Keep a live wire feeder apart from the earthed robot arm it stands on. The feeder's underside reaches from x −213 to −31 and y −45 to 86, measured in millimetres from the elbow axis with x forward; its long edges are rounded by 8 mm. It has M6 threads at x −195 and −110, y −10 and 52, by which it is bolted down through this part, and M4 threads at x −85 and −37, y −32 and 57. A steel bracket lies under it from x −222 to −98 and y −45 to 70. The M6 bolts are live too, so they pass the bracket's 9 mm holes in insulating bushes, whose collars keep the bolts' heads and washers off the steel. Ahead of that, the earthed elbow casting passes 11 mm below the feeder. The feeder weighs up to 15 kg, sees jolts of about 3 g and stands at up to about 100 V amid spatter and metal dust. Yearly need: 400.

Rigid sheet suits this better than rubber, because the feeder's bolts clamp through it and must stay tight. Phenolic laminate, 4 mm thick, insulates far beyond 100 V and hardly creeps under the screws.

The plate is a plain rectangle, 194 by 115 mm, so it can be sawn from strip and drilled in a jig. It covers the whole of the bracket and stands 9 mm out behind the feeder. Along the far side only its 4 mm part the two, so that edge must be kept clean.

At the front it runs on 70 mm past the bracket, to 3 mm beyond the feeder. There it screens the live underside from the elbow casting, and 7 mm of air remain below it.

Four 6.6 mm holes pass the feeder's M6 bolts. Four of 4.5 mm take M4 screws that hold the plate to the feeder, and these hold up the front part, which has nothing under it. Their live heads clear the bracket, and keep nearly 4 mm of air over the elbow.

The model, in CadQuery:

```python
"""Feeder insulator."""

import cadquery as cq

CLEARANCE = {3: 3.4, 4: 4.5, 5: 5.5, 6: 6.6, 8: 9, 10: 11, 16: 18}

FEEDER_LOW = 107
FEEDER_NEAR = -45
FEEDER_HOLES = [(x, y) for x in (-195, -110) for y in (-10, 52)]
INSULATOR_T, INSULATOR_FRONT, INSULATOR_HOLES = 4, -28, [(x, y) for x in (-85, -37) for y in (-32, 57)]  # the feeder is live, so it stands on laminate
BRACKET_TOP = FEEDER_LOW - INSULATOR_T
BRACKET_WIDE = 70
BRACKET_REAR = -222

plate = (
    cq.Workplane("XY", origin=(BRACKET_REAR, FEEDER_NEAR, BRACKET_TOP))
    .box(INSULATOR_FRONT - BRACKET_REAR, BRACKET_WIDE - FEEDER_NEAR, INSULATOR_T, centered=False)
    .faces(">Z")
    .workplane(origin=(0, 0, FEEDER_LOW))
    .pushPoints(FEEDER_HOLES)
    .hole(CLEARANCE[6])
    .faces(">Z")
    .workplane(origin=(0, 0, FEEDER_LOW))
    .pushPoints(INSULATOR_HOLES)
    .hole(CLEARANCE[4])
)

result = plate
```
